- Anchors a control horn from the far side of a foam flap, like a washer.
- The horn's peg, 6 x 2 mm, comes through the foam and ends 1.2 mm below the underside. Datum: the peg's centre, on that underside.
- The horn's foot on the other side is 13 mm square. It stands on a laminate plate of 99 x 22 mm, which is glued to the foam.
- The rod tips the horn with 217 N mm; about the foot's nearer edge, 6 mm away, that pulls on the peg with 36 N.
- It sits in the airstream and brushes grass on landing.
- It joins the peg for good, by hand.
- Two per aircraft, 12,000 a year.

I make it a nylon square of 13 mm, like the foot above. The plate under that foot spreads its load wider, so the foam is pressed hardest on this side: 36 N over about 150 mm² is 0.24 MPa. EPP foam of 30 g/l is squashed by a quarter at about 0.15 MPa; at 60 g/l it bears about 0.3 MPa. So the flap must be moulded at 60 g/l.

It is 1.2 mm thick, so the peg ends flush and doesn't catch the grass. The plate's own edge would catch it if it stood the full 1.2 mm proud and nearly upright, so a 0.8 mm chamfer runs all round the outer face. That leaves 0.4 mm of upright edge, and the face on the foam keeps its full size. The overhang beside the slot bends at about 30 MPa if only the slot's 6.3 mm of length carries it, which nylon takes. At 12,000 a year a small injection mould is cheaper than cutting, and a plain plate with a 2° taper on its edges drops straight out of it. The corners are rounded to 2 mm.

The slot is 6.3 x 2.25 mm, which leaves room for glue. The joint has about 19 mm² round the peg, so it sees 1.9 MPa. Nylon glues poorly, so that joint must be tested.

The part in build123d (millimetres):

```python
"""Horn backing, drawn upside down: z = 0 is the flap's underside, and z points down, away from the foam."""

from build123d import *

HORN_T = 2
HORN_BASE = 13
HORN_PEG = 6
BACKING_T = 1.2
BACKING_CHAMFER = 0.8  # round the outer face, so that grass slides over the edge


def pad(x, y, size, z, radius=0, frame=Location()):
    """A level rectangle about x and y at height z."""
    with BuildSketch(Plane(frame * Pos(x, y, z))) as sketch:
        RectangleRounded(*size, radius) if radius else Rectangle(*size)
    return sketch.sketch


with BuildPart() as backing:
    extrude(pad(0, 0, (HORN_BASE, HORN_BASE), 0, 2), amount=BACKING_T, taper=2)
    chamfer(backing.edges().group_by(Axis.Z)[-1], BACKING_CHAMFER)  # before the slot is cut, whose edges stay sharp
    extrude(pad(0, 0, (HORN_PEG + 0.3, HORN_T + 0.25), 0), amount=BACKING_T, mode=Mode.SUBTRACT)

result = backing.part
```
